All control units of a battery-powered cleaning robot are wired on the bench on one carrier, which then drops into a sealed hull on four M5 spacers at (±116, ±166) mm from its centre. Units are given as body size, pitch of their two M4 screws along x, and centre: four motor drivers 100 x 32, 112, at (62, ±100) and (62, ±140); PLC 90 x 84, 102, (−66, −108); contactor 50 x 44, 62, (−80, 132); fuse block 84 x 44, 96, (−64, 76); radio receiver 96 x 52, 108, (62, −46); converter 60 x 36, 72, (62, 8); gyro 40 x 34, 52, (62, 54); and a circuit board at (−66, −5) on four M3 standoffs, 90 by 80 apart. The drivers must shed their heat, mass counts, the room is 260 by 390 mm, under a rim that leaves only 358 of the 390 mm open to drop it through, and 150 are built a year.

The carrier is a flat 2.28 mm sheet of 5052, 250 by 352 mm. It is laser cut, because 28 fixing holes and several windows then cost little more than the outline. Aluminium spreads the drivers' heat, and inside the sealed hull it can stay bare, with no paint layer under them.

The drivers stand on unbroken sheet. Nothing else needs the metal beneath it, so each other unit has a window 14 mm shorter and 12 mm narrower than its body. That leaves a ledge of at least 6 mm all round. The board has a window of 74 by 68 mm.

Unit screws go into self-clinching M4 nuts, in 5.4 mm holes, so nobody has to hold a nut under the plate. The board's standoffs are clinched into 4.2 mm holes. The four feet have 5.5 mm clearance holes near the corners, where a hexagon key reaches them from above with all units in place.

The part in build123d (millimetres):

```python
"""Electronics plate."""

from functools import cache
from build123d import *

SIDES = (-1, 1)
T_TUB = 2.28
CLEAR = {3: 3.4, 4: 4.5, 5: 5.5, 6: 6.6, 8: 9}  # ISO 273 medium
CLINCH_HOLE_M4 = 5.4
CHASSIS = (250, 352)
CHASSIS_FEET = [(s * 116, t * 166) for s in SIDES for t in SIDES]
BOARD_AT = (-66, -5)
BOARD = (100, 90)
BOARD_HOLES = (90, 80)
UNITS = {  # length, width, height, places on the electronics plate
    "Motor driver": (100, 32, 74, [(62, y) for y in (-140, -100, 100, 140)]),
    "PLC": (90, 84, 60, [(-66, -108)]),
    "Contactor": (50, 44, 58, [(-80, 132)]),
    "Fuse block": (84, 44, 32, [(-64, 76)]),
    "Radio receiver": (96, 52, 34, [(62, -46)]),
    "DC converter": (60, 36, 22, [(62, 8)]),
    "Gyro": (40, 34, 18, [(62, 54)]),
}


def corners(length, width):
    return [(s * length / 2, t * width / 2) for s, t in ((-1, -1), (1, -1), (1, 1), (-1, 1))]


def outline(points):
    """A sketch through (x, y) or (x, y, corner radius)."""
    if sum(a[0] * b[1] - a[1] * b[0] for a, b in zip(points, [*points[1:], points[0]])) < 0:
        points = points[::-1]
    with BuildSketch() as sketch:
        Polygon(*[p[:2] for p in points], align=None)
        for x, y, r in (p for p in points if len(p) == 3):
            fillet(sketch.vertices().sort_by_distance((x, y, 0))[0], r)
    return sketch.sketch


def pad(plane, sketch, t, mode=Mode.ADD):
    extrude(plane * sketch, amount=t, dir=plane.z_dir, mode=mode)


def holes(points, d, plane=Plane.XY, span=(-1, 8)):
    """Plain holes along the plane's normal."""
    with Locations(*[Location(plane) * Pos(x, y, sum(span) / 2) for x, y in points]):
        Cylinder(d / 2, span[1] - span[0], mode=Mode.SUBTRACT)


def windows(middles, length, width, radius, t, plane=Plane.XY):
    """Oblong openings with round corners, through a plate that lies on the plane."""
    for x, y in middles:
        pad(plane, outline([(x + dx, y + dy, radius) for dx, dy in corners(length, width)]), t, Mode.SUBTRACT)


def board_screws():
    return [(BOARD_AT[0] + x, BOARD_AT[1] + y) for x, y in corners(*BOARD_HOLES)]


def unit_screws(name):
    length, _, _, places = UNITS[name]
    return [(x + s * (length / 2 + 6), y) for x, y in places for s in SIDES]


@cache
def make_electronics_plate():
    with BuildPart() as part:
        pad(Plane.XY, outline([(*p, 6) for p in corners(*CHASSIS)]), T_TUB)
        holes(CHASSIS_FEET, CLEAR[5])
        holes([p for name in UNITS for p in unit_screws(name)], CLINCH_HOLE_M4)
        holes(board_screws(), 4.2)
        windows([BOARD_AT], BOARD[0] - 26, BOARD[1] - 22, 8, T_TUB)
        for length, width, _, places in (size for name, size in UNITS.items() if name != "Motor driver"):  # the drivers are cooled by the plate
            windows(places, length - 14, width - 12, 6, T_TUB)
    return part.part


result = make_electronics_plate()
```
